The vertical slide of a soldering head links guides, belt and the rotating iron's spindle housing. All positions start at the middle between two guide blocks, seen from the front. The blocks sit 38 mm left and right, each with M3 threads on a 25 mm square. The belt clamp has M3 threads 5 mm above and below, 4.8 mm to the left. In front, the housing is 50 mm wide, centred 24 mm left, from 20 to 68 mm down; its M4 screws are 39 mm apart, 35 and 61 mm down, with 4 mm dowels midway between. A sensor needs M3 threads 17 mm left, 2 mm down and 17 mm up. Rubber stops 37 mm to the right, with faces 164 mm apart, must allow 100 mm of travel. Up to 5.5 kg hangs on it; 300 a year.

Stops 164 mm apart and 100 mm of travel leave 64 mm for the slide's height where they meet it. The housing hangs lower than that, so the plate has a leg on the left that reaches down to the housing's underside. It ends 5 mm right of the middle and passes beside the lower stop.

The plate is 8 mm thick. The M3 heads that hold blocks and belt clamp are sunk 3.5 mm, just below the front face, with 4.5 mm left to clamp. The threads for the housing's M4 screws run through all 8 mm, and two dowels pressed into the plate fix its position, so it returns to the same place after service.

It is milled from 6061 plate, light and stiff enough for 5.5 kg. Both faces are skimmed, as any error in their parallelism would lean the spindle. The width of 110 mm covers both blocks' screws.

The part in OpenSCAD (millimetres):

```openscad
// Z slide. The origin is the middle between the guide blocks, on the plate's rear face; x points up, y to the left as seen from the front, and z to the front.

$fn = 96;
eps = 0.01;

function grid(us, vs) = [for (u = us, v = vs) [u, v]];
function both(half, middle = 0) = [middle - half, middle + half];
function moved(points, du, dv) = [for (p = points) p + [du, dv]];

CLEAR = 3.4;  // M3
SINK = 6.5;
DOWEL_TIGHT = 3.98;
LONG_BLOCK_SCREWS = grid(both(12.5), both(12.5));
SADDLE_T = 8;
SADDLE_GRIP = 4.5;
FLAG_T = 1;
CLAMP_SCREWS = grid(both(5), [4.8]);
SENSOR_SCREWS = grid([0], both(9.5));

Z_RAIL_V = 38;
Z_SADDLE = 149;  // where it stands; on the lower rubber stop the iron's tip is 6 below the faces that the circuit boards lie on
HEAD_BOTTOM = 485;
HEAD_FLOOR_T = 2;
Z_START = HEAD_BOTTOM + HEAD_FLOOR_T;
Z_SLIDE_L = 64;
Z_SLIDE_W = 110;
Z_SLIDE_R = 6;
QUILL_X = -24;
HOUSING_Z = 568;
HOUSING_SCREWS = grid(both(19.5), [7, 33]);
HOUSING_PINS = grid(both(19.5), [20]);
R_PULLEY_Z = 53;
R_NUT_Z = R_PULLEY_Z + 16;
R_NUT_H = 6;
R_SENSOR_X = 7;

BLOCK_SCREWS = [for (v = both(Z_RAIL_V), p = moved(LONG_BLOCK_SCREWS, 0, v)) p];

// Points (x to the right, z up) from the middle of the spindle housing's underside, as (x, y) of the slide.
function on_slide(points) =
    [for (p = points) [HOUSING_Z + p[1] - Z_START - Z_SADDLE, -QUILL_X - p[0]]];

R_SENSOR_AT = [R_SENSOR_X, R_NUT_Z + R_NUT_H + FLAG_T / 2];

// A rectangle between limits.
module patch(us, vs) {
    translate([us[0], vs[0]])
        square([us[1] - us[0], vs[1] - vs[0]]);
}

module holes(points, d, start, end) {
    for (p = points)
        translate([p[0], p[1], start])
            cylinder(d = d, h = end - start);
}

module through_holes(points, d) {
    holes(points, d, -eps, SADDLE_T + eps);
}

module saddle_holes() {
    points = concat(BLOCK_SCREWS, CLAMP_SCREWS);
    holes(points, SINK, SADDLE_GRIP, SADDLE_T + eps);
    through_holes(points, CLEAR);
}

module outline() {
    // rounds the outer corners and the inner one
    offset(r = -Z_SLIDE_R)
        offset(r = 2 * Z_SLIDE_R)
            offset(delta = -Z_SLIDE_R)
                union() {
                    square([Z_SLIDE_L, Z_SLIDE_W], center = true);
                    patch([on_slide([[0, 0]])[0][0], 0], [-5, Z_SLIDE_W / 2]);
                }
}

module slide() {
    difference() {
        linear_extrude(SADDLE_T)
            outline();
        saddle_holes();
        through_holes(on_slide(HOUSING_SCREWS), 4);
        through_holes(on_slide(HOUSING_PINS), DOWEL_TIGHT);
        through_holes(on_slide(moved(SENSOR_SCREWS, R_SENSOR_AT[0], R_SENSOR_AT[1])), 3);
    }
}

slide();
```
